This vessel holds 15 mL of protein sample inside a centrifuge tube and hangs on the tube's rim, our datum. The rim is 27.25 mm inside and 29.45 outside; the bore narrows to 26.2 at 72 mm down. Filtrate rises to 76 mm down.

Two opposite polycarbonate filter panels close its lower part. Their seating planes lean 3° outward going up; their centres are 53.1 mm down and 4.0 from the axis. Each panel's boss is 2.0 long and 19.6 × 30.6 at its inner end, widening 4° a side, with corners R2.0 above and R3.3 below. No sample may pass round it.

Drainage stops 63.8 mm down; keep about 250 µL below that, within reach of a 200 µL tip. A foam liner seals the top, inside cap threads of 30.6 mm. Displaced air must escape over the rim.

Loads: 18 bar at the bottom, 730 N outward per panel, 1,250 N down. Contents must be visible. Yearly need: 300,000.

Clear polycarbonate shows the sample, fuses with the panels and yields at about 62 MPa. Injection moulding forms the inside on one core, drawn upward with 0.6° of draft on the reservoir, while side slides form the windows.

A 29.3 mm flange, 1.8 thick, rests on the rim. Shear at its root is 1,250/(π × 27 × 1.8) = 8 MPa. Two opposite notches under it, 1.5 × 0.4 mm, let air out even when the vessel leans to one side.

The reservoir is 27 mm across with a 1.2 mm wall; 15 mL stands about 7 mm below its mouth. Below it, the flat chamber has stouter walls: 2 mm at the windows, 2.4 at the sides and 2.6 at the floor.

The slot is 2.3 mm wide at the floor, and about 245 µL stays below the drainage level. The floor slopes in from both ends towards the tip.

Each window is 0.2 mm a side smaller than its boss, with a lead-in and a recess for the melt.

The model, in CadQuery:

```python
"""Insert body. z = 0 is its lower end and z points up; the tube's rim, the brief's datum, is at z = 71.7."""

from math import cos, radians, tan
import cadquery as cq

TUBE_D = 29.3
TICK_W, TICK_DEEP, STEP_DRAFT = 0.4, 0.2, 10
TUBE_H = 114.6
CAP_D = 35.4
INSERT_H = 73.5
FLANGE_D, FLANGE_T, EDGE_R = 29.3, 1.8, 0.3
BOWL_D, BOWL_WALL, DRAFT, SHOULDER_ANGLE, END_ANGLE, SHOULDER_R = 27, 1.2, 0.6, 20, 70, 0.5
CHAMBER_H, CHAMBER_R, ROOT_R, LEAN = 36.5, 3.5, 2, 3
CHAMBER_W, CHAMBER_T = 24.8, 6
POCKET_W, POCKET_RISE, POCKET_R = 13, 1.5, 0.9
CHAMBER_WALL, SIDE_WALL, FLOOR_WALL, THROAT_Z = 2, 2.4, 2.6, 39  # stout where the chamber hangs and bears the pressure
CHAMBER_ML, FILL_ML = [0.25 * k for k in range(1, 7)], 12
DASH_L, DASH_PITCH, FILL_TICK = 1, 3.4, 27
VENT_NOTCH_W = 1.5
VENT_DEEP = 0.4
WINDOW_UP = 18.6
ACTIVE_W, ACTIVE_H = 17, 28  # 2 x 17 x 28 = 9.5 cm2
HEAD_R, FOOT_R = 0.7, 2  # unlike corners: a panel enters its window only with the drains down
WINDOW_OUT = 1.1
PANEL_DRAFT = 4
WELD_LEAD_IN = 0.4
TRAP_W = 1.2
TRAP_DEEP = 0.25
WINDOWS = [
    cq.Location((0, 0, 0), (0, 0, 1), turn)
    * cq.Location((0, -CHAMBER_T / 2, 0), (1, 0, 0), 90 + LEAN)
    * cq.Location((0, WINDOW_UP, 0))
    for turn in (0, 180)
]


def slope(angle):
    return tan(radians(angle))


def bowl_r(z):
    """Outside radius of the insert's reservoir at height z."""
    return BOWL_D / 2 - (INSERT_H - z) * slope(DRAFT)


def chamber_section(z):
    """Width and thickness of the chamber at height z."""
    return CHAMBER_W - 2 * (CHAMBER_H - z) * slope(DRAFT), CHAMBER_T + 2 * z * slope(LEAN)


def slot_section(z):
    """Width of the slot inside it, and the gap between the membranes."""
    w, t = chamber_section(z)
    return w - 2 * SIDE_WALL, t - 2 * CHAMBER_WALL / cos(radians(LEAN))


def level(room, ml):
    """Height at which a vessel's room holds so many millilitres."""
    low, high = 0, TUBE_H
    while high - low > 0.02:
        z = (low + high) / 2
        wet = room.val().intersect(cq.Solid.makeCylinder(TUBE_D, z))
        low, high = (z, high) if wet.Volume() < 1000 * ml else (low, z)
    return round(z, 1)


def funnel(half, angle):
    """A symmetric outline from its right half, as (x, z, corner radius), which runs on up at an angle to the rim."""
    x, z, _ = half[-1]
    half = [*half, (x + (INSERT_H - z) / slope(angle), INSERT_H, 0)]
    corners = [*half, *((-x, z, r) for x, z, r in reversed(half))]
    points = [(x, z) for x, z, _ in corners]
    outline = cq.Sketch().polygon([*points, points[0]])
    for x, z, r in corners:
        if r:
            outline = outline.reset().vertices(cq.selectors.NearestToPointSelector((x, z, 0))).fillet(r)
    return outline.reset()


def prism(plane, outline):
    """An outline extruded right across the insert."""
    return cq.Workplane(plane).workplane(offset=-BOWL_D).placeSketch(outline).extrude(2 * BOWL_D)


def insert_room():
    """The inside of the insert: round-bottomed dead-stop pocket, slot between the membranes, reservoir."""
    knee, (w, t) = FLOOR_WALL + POCKET_RISE, slot_section(THROAT_Z)
    front = funnel([(POCKET_W / 2, FLOOR_WALL, ROOT_R), (slot_section(knee)[0] / 2, knee, POCKET_R), (w / 2, THROAT_Z, ROOT_R)], END_ANGLE)
    side = funnel([(slot_section(FLOOR_WALL)[1] / 2, FLOOR_WALL, POCKET_R), (t / 2, THROAT_Z, ROOT_R)], SHOULDER_ANGLE)
    return (
        cq.Workplane(obj=cq.Solid.makeCone(bowl_r(0) - BOWL_WALL, BOWL_D / 2 - BOWL_WALL, INSERT_H))
        .intersect(prism("XZ", front))
        .intersect(prism("YZ", side))
        .edges(">Y or <Y")
        .fillet(POCKET_R)
    )


def active_outline(out):
    """The outline of the active membrane, grown by out."""
    return (
        cq.Sketch()
        .rect(ACTIVE_W + 2 * out, ACTIVE_H + 2 * out)
        .vertices("<Y")
        .fillet(FOOT_R + out)
        .reset()
        .vertices(">Y")
        .fillet(HEAD_R + out)
        .reset()
    )


def insert_window():
    """The opening that takes a panel's boss, with the weld's lead-in and melt trap."""
    boss = (
        cq.Workplane(origin=(0, 0, -CHAMBER_WALL))
        .placeSketch(active_outline(WINDOW_OUT))
        .extrude(CHAMBER_WALL, taper=-PANEL_DRAFT)
    )
    lead_in = (
        cq.Workplane(origin=(0, 0, -TRAP_DEEP - WELD_LEAD_IN))
        .placeSketch(active_outline(WINDOW_OUT))
        .extrude(WELD_LEAD_IN, taper=-45)
    )
    trap = (
        cq.Workplane(origin=(0, 0, -TRAP_DEEP))
        .placeSketch(active_outline(WINDOW_OUT + TRAP_W - TRAP_DEEP * slope(STEP_DRAFT)))
        .extrude(TRAP_DEEP, taper=-STEP_DRAFT)
    )
    return boss.union(lead_in).union(trap)


room, window = insert_room(), insert_window()
(tip_w, tip_t), (w, t) = chamber_section(0), chamber_section(CHAMBER_H)
front = funnel([(tip_w / 2, 0, CHAMBER_R), (w / 2, CHAMBER_H, ROOT_R)], END_ANGLE)
side = funnel([(tip_t / 2, 0, 0), (t / 2, CHAMBER_H, ROOT_R)], SHOULDER_ANGLE)
marks = {ml: level(room, ml) for ml in (*CHAMBER_ML, FILL_ML)}

body = (
    cq.Workplane(obj=cq.Solid.makeCone(bowl_r(0), BOWL_D / 2, INSERT_H))
    .intersect(prism("XZ", front))
    .intersect(prism("YZ", side))
)
# round both leaning faces and their shoulders
body = body.faces().filter(lambda f: abs(f.Center().y) > 1).edges("not |X").fillet(SHOULDER_R)

flange = cq.Workplane(origin=(0, 0, INSERT_H - FLANGE_T)).circle(FLANGE_D / 2).extrude(FLANGE_T)
body = body.union(flange).edges(">Z").fillet(EDGE_R)

body = body.cut(room)
for place in WINDOWS:
    body = body.cut(cq.Workplane(obj=window.val().moved(place)))

# opposite vent notches: one is open when the insert leans
vent_r = bowl_r(INSERT_H - FLANGE_T)
core = cq.Solid.makeCone(vent_r, vent_r + VENT_DEEP * slope(STEP_DRAFT), VENT_DEEP, cq.Vector(0, 0, INSERT_H - FLANGE_T))
notches = (
    cq.Workplane(origin=(0, 0, INSERT_H - FLANGE_T))
    .rect(VENT_NOTCH_W, CAP_D)
    .extrude(VENT_DEEP, taper=STEP_DRAFT)
    .cut(cq.Workplane(obj=core))
)
body = body.cut(notches)

for ml in CHAMBER_ML:  # pairs of dashes on the +x side
    dashes = (
        cq.Workplane(origin=(chamber_section(marks[ml])[0] / 2, 0, marks[ml]))
        .pushPoints([(0, -DASH_PITCH / 2), (0, DASH_PITCH / 2)])
        .box(2 * TICK_DEEP, DASH_L, TICK_W)
    )
    body = body.cut(dashes)

fill_tick = (
    cq.Workplane("XZ")
    .moveTo(bowl_r(marks[FILL_ML]), marks[FILL_ML])
    .rect(2 * TICK_DEEP, TICK_W)
    .revolve(FILL_TICK, (0, 0, 0), (0, 1, 0))
    .rotate((0, 0, 0), (0, 0, 1), -FILL_TICK / 2)
)
body = body.cut(fill_tick)

result = body
```
